- Holds an oval mirror glass and tilts between two posts.
- Datum: centre of the glass.
- Glass: 1,114 x 334 x 3 mm, 2.4 kg; end radius 117 mm, flanks 592, sides 3,462. It needs 2 mm of room at its edge, for rubber blocks.
- Behind it: foam pads, 4 mm thick when squeezed, then a 3 mm panel held by 3 x 16 mm wood screws.
- Posts: inner faces 210 mm to each side. An M6 stud reaches 35.9 mm in from each, on one level axis, threaded over its last 20 mm.
- An 18 mm washer, 6 mm thick, sits between frame and post.
- Clamp: 370 N a side, about 1,050 N if forced.
- Let loose, the mirror should hang near upright.
- No visible joints; painted. 20,000 a year.

No visible joint means one piece, and a ring of solid wood would be weak where the grain crosses the rim. So I rout it from 18 mm hardwood-faced plywood, 1,190 x 410 mm, with a 44 mm rim.

The rebate is 7 mm deep, for 3 mm of glass and 4 mm of pad. It leaves an 11 mm lip that covers the glass by 6 mm.

Each stud screws into a 10 x 12 mm cross dowel, glued into a blind hole in the back 25 mm from the edge. It bears on 87 mm², so 1,050 N gives 12 MPa. The dowel's thread is 6 mm from its end, which puts the axis 3 mm behind mid-thickness. I set the axis 6 mm above centre so that the mirror hangs near upright.

A flat 1 mm deep in each edge seats the washer and leaves a 5 mm gap. The bores stop 3.5 mm short of the rebate, so no stud can reach the glass.

CAD program (FreeCAD, mm):

```python
"""Frame. One ring of hardwood-faced plywood, its face toward +z.

The origin is at the frame's mid-thickness, 3.5 mm in front of the glass's centre.
"""

import math
import FreeCAD as App
import Part
from FreeCAD import Vector

FRAME_L, FRAME_W, FRAME_T = 1190, 410, 18
END_R, FLANK_R, SIDE_R = 155, 630, 3500
FACE_W, LIP_T, EDGE_R = 44, 11, 2
GLASS_LAP = 6
GLASS_ROOM = 2
BACK_RIM = 18
BACK_SCREWS = 12
BACK_PILOT = 2
BACK_PILOT_DEPTH = 14
REBATE_RIM = FACE_W - GLASS_LAP - GLASS_ROOM
BACK_Z, LIP_Z = -FRAME_T / 2, FRAME_T / 2 - LIP_T
CROSS_DOWEL_D = 10  # barrel diameter
CROSS_DOWEL_L = 12  # barrel length
CROSS_DOWEL_E = 6  # thread's axis below the slotted end
BOLT_HOLE = 6.5
NUT_HOLE, NUT_IN = CROSS_DOWEL_D + 0.2, 25  # for a cross dowel, so far in from the edge
PIVOT_RISE, PIVOT_BACK = 6, BACK_Z + CROSS_DOWEL_E  # from the frame's centre; the mirror's mass hangs under this axis
PIVOT_BORE = 32.5  # the nut is glued in flush, under the back panel, lined up on a pin through this bore
SEAT_L, SEAT_DEPTH, SEAT_R = 20, 1, 6  # a flat in the frame's edge; the fibre washer is glued on it, centred on the same pin
WASHER_D = 18
SEAT_TOP = PIVOT_BACK + WASHER_D / 2 + 0.2
PIVOT_NUTS = [(s * (FRAME_W / 2 - NUT_IN), PIVOT_RISE) for s in (1, -1)]
SEAT_PLACES = [(s * (FRAME_W / 2 - SEAT_DEPTH + SEAT_R), PIVOT_RISE) for s in (1, -1)]


def joints(inset):
    """Where the upper right flank meets the side and the end, drawn in by inset."""
    end, side = Vector(0, FRAME_L / 2 - END_R, 0), Vector(FRAME_W / 2 - SIDE_R, 0, 0)
    span, arm = end - side, SIDE_R - FLANK_R
    turn = math.acos((span.Length ** 2 + arm ** 2 - (FLANK_R - END_R) ** 2) / (2 * span.Length * arm))
    angle = math.atan2(span.y, span.x) - turn
    way = Vector(math.cos(angle), math.sin(angle), 0)
    flank = side + way * arm
    a = flank + way * (FLANK_R - inset)
    b = end + (end - flank).normalize() * (END_R - inset)
    return a, b


def arcs(points, radii):
    """Clockwise arcs from point to point, each less than a half turn."""
    edges = []
    for p, q, r in zip(points, points[1:], radii):
        chord = q - p
        rise = r - math.sqrt(r ** 2 - (chord.Length / 2) ** 2)
        out = Vector(-chord.y, chord.x, 0).normalize()
        edges.append(Part.Arc(p, (p + q) * 0.5 + out * rise, q).toShape())
    return edges


def oval(inset, z=0):
    """The frame's outline at height z, drawn in by inset."""
    a, b = joints(inset)
    end_r, flank_r, side_r = END_R - inset, FLANK_R - inset, SIDE_R - inset
    points = [
        Vector(-b.x, b.y, z),
        Vector(b.x, b.y, z),
        Vector(a.x, a.y, z),
        Vector(a.x, -a.y, z),
        Vector(b.x, -b.y, z),
        Vector(-b.x, -b.y, z),
        Vector(-a.x, -a.y, z),
        Vector(-a.x, a.y, z),
        Vector(-b.x, b.y, z),
    ]
    return Part.Face(Part.Wire(arcs(points, [end_r, flank_r, side_r, flank_r] * 2)))


def round_oval(inset, count):
    """Evenly spaced places round the oval."""
    a, b = joints(inset)
    top = FRAME_L / 2 - inset
    points = [
        Vector(0, top, 0),
        b,
        a,
        Vector(a.x, -a.y, 0),
        Vector(b.x, -b.y, 0),
        Vector(0, -top, 0),
    ]
    half = arcs(points, [r - inset for r in (END_R, FLANK_R, SIDE_R, FLANK_R, END_R)])
    length = sum(edge.Length for edge in half)
    right = []
    for k in range(count // 2):
        along = length * (2 * k + 1) / count
        for edge in half:
            if along <= edge.Length:
                break
            along -= edge.Length
        right.append(edge.valueAt(edge.getParameterByLength(along)))
    return [(s * p.x, s * p.y) for s in (1, -1) for p in right]


def slot(x, y, z):
    """A seat's outline, long in y, centred on x, y."""
    h, r = SEAT_L / 2, SEAT_R
    a, b = Vector(x - r, y - h, z), Vector(x - r, y + h, z)
    c, d = Vector(x + r, y + h, z), Vector(x + r, y - h, z)
    return Part.Face(Part.Wire([
        Part.LineSegment(a, b).toShape(),
        Part.Arc(b, Vector(x, y + h + r, z), c).toShape(),
        Part.LineSegment(c, d).toShape(),
        Part.Arc(d, Vector(x, y - h - r, z), a).toShape(),
    ]))


SCREW_PLACES = round_oval((BACK_RIM + REBATE_RIM) / 2, BACK_SCREWS)

up = Vector(0, 0, FRAME_T)
frame = oval(0, BACK_Z).extrude(up).cut(oval(FACE_W, BACK_Z).extrude(up))
face = max(frame.Faces, key=lambda f: f.CenterOfMass.z)
back = min(frame.Faces, key=lambda f: f.CenterOfMass.z)
rounded = face.Edges + back.OuterWire.Edges
frame = frame.makeFillet(EDGE_R, rounded)

# rebate for the glass
frame = frame.cut(oval(REBATE_RIM, LIP_Z).extrude(-up))

for x, y in SCREW_PLACES:
    frame = frame.cut(Part.makeCylinder(BACK_PILOT / 2, BACK_PILOT_DEPTH, Vector(x, y, BACK_Z)))

for x, y in PIVOT_NUTS:
    frame = frame.cut(Part.makeCylinder(NUT_HOLE / 2, CROSS_DOWEL_L, Vector(x, y, BACK_Z)))

for x, y in SEAT_PLACES:
    frame = frame.cut(slot(x, y, SEAT_TOP).extrude(-up))

for s in (1, -1):
    bore = Part.makeCylinder(
        BOLT_HOLE / 2,
        PIVOT_BORE - SEAT_DEPTH,
        Vector(s * (FRAME_W / 2 - SEAT_DEPTH), PIVOT_RISE, PIVOT_BACK),
        Vector(-s, 0, 0),
    )
    frame = frame.cut(bore)

result = frame
Part.show(result)
```
